- Closes the battery opening in the deck of an unmanned survey boat; opened on the bank with a coin.
- Datum: centre of the raised seat's flat top.
- Seat: 352 x 188 mm before its top edge is rounded by 6 mm, corner radius 28 mm; its sides slope outward at 30 degrees from vertical.
- Opening: 306 x 142 mm, ringed by a sponge gasket 10 mm wide and 5 mm thick, to be held at 3.3 mm.
- Eight captive 6 mm studs with 12 mm heads, at (±135, ±83), (0, ±83) and (±165, 0) mm. Their receptacles stand 2.6 mm above the seat; a 0.7 mm clip on each stud lands on them.
- Loads: the gasket's push, spray, and immersion to IP67.
- Outdoors in full sun; 100 needed a year.

A shallow lid with one open side can be vacuum formed over a single tool, which is in proportion to 100 a year. ASA forms well and stands sunlight.

The lid measures 372 x 208 mm at its rim, 10 mm beyond the seat on every side. Its wall is 2.8 mm. The rim hangs 6.2 mm below the underside. With the lid held 3.3 mm above the seat, the rim reaches 2.9 mm below the seat's top, so it sheds spray outside the gasket and stiffens the edge.

The sides lean by 10 degrees to release from the tool, and the top edge has a 7 mm radius so that the sheet isn't drawn thin there. Eight 6.5 mm holes let the 6 mm studs pass. The top stays flat, so clips and receptacles alone set the gasket's squeeze.

CAD program (FreeCAD, mm):

```python
"""Hatch."""

import math
import FreeCAD as App
import Part
from FreeCAD import Vector

HATCH_L, HATCH_W, HATCH_R, HATCH_H, HATCH_T, HATCH_EDGE, HATCH_DRAFT = 372, 208, 36, 9, 2.8, 7, 10
HATCH_HOLE, HATCH_STUDS = 6.5, [(x, y) for x in (-135, 0, 135) for y in (-83, 83)] + [(-165, 0), (165, 0)]


def rounded_rectangle(length, width, radius, z):
    """A centred rectangle with round corners, as a wire at height z."""
    x, y = length / 2 - radius, width / 2 - radius
    corners = [(x, y, 0), (-x, y, 90), (-x, -y, 180), (x, -y, 270)]
    arcs = [Part.makeCircle(radius, Vector(cx, cy, z), Vector(0, 0, 1), start, start + 90)
            for cx, cy, start in corners]
    edges = []
    for arc, following in zip(arcs, arcs[1:] + arcs[:1]):
        edges += [arc, Part.makeLine(arc.Vertexes[-1].Point, following.Vertexes[0].Point)]
    return Part.Wire(edges)


def hatch_body(inset):
    """The lid (inset 0) or the form under it; z = 0 is the lid's underside."""
    sections = []
    for z in (HATCH_T - HATCH_H - 2 * inset, HATCH_T - inset):
        less = (z - HATCH_T + HATCH_H) * math.tan(math.radians(HATCH_DRAFT)) + inset
        sections.append(rounded_rectangle(HATCH_L - 2 * less, HATCH_W - 2 * less, HATCH_R - less, z))
    body = Part.makeLoft(sections, True, True)
    top = max(body.Faces, key=lambda f: f.CenterOfMass.z)
    return body.makeFillet(HATCH_EDGE - inset, top.Edges)


hatch = hatch_body(0).cut(hatch_body(HATCH_T))
holes = [Part.makeCylinder(HATCH_HOLE / 2, 2 * HATCH_H, Vector(x, y, -HATCH_H)) for x, y in HATCH_STUDS]
hatch = hatch.cut(holes)

result = hatch
Part.show(result)
```
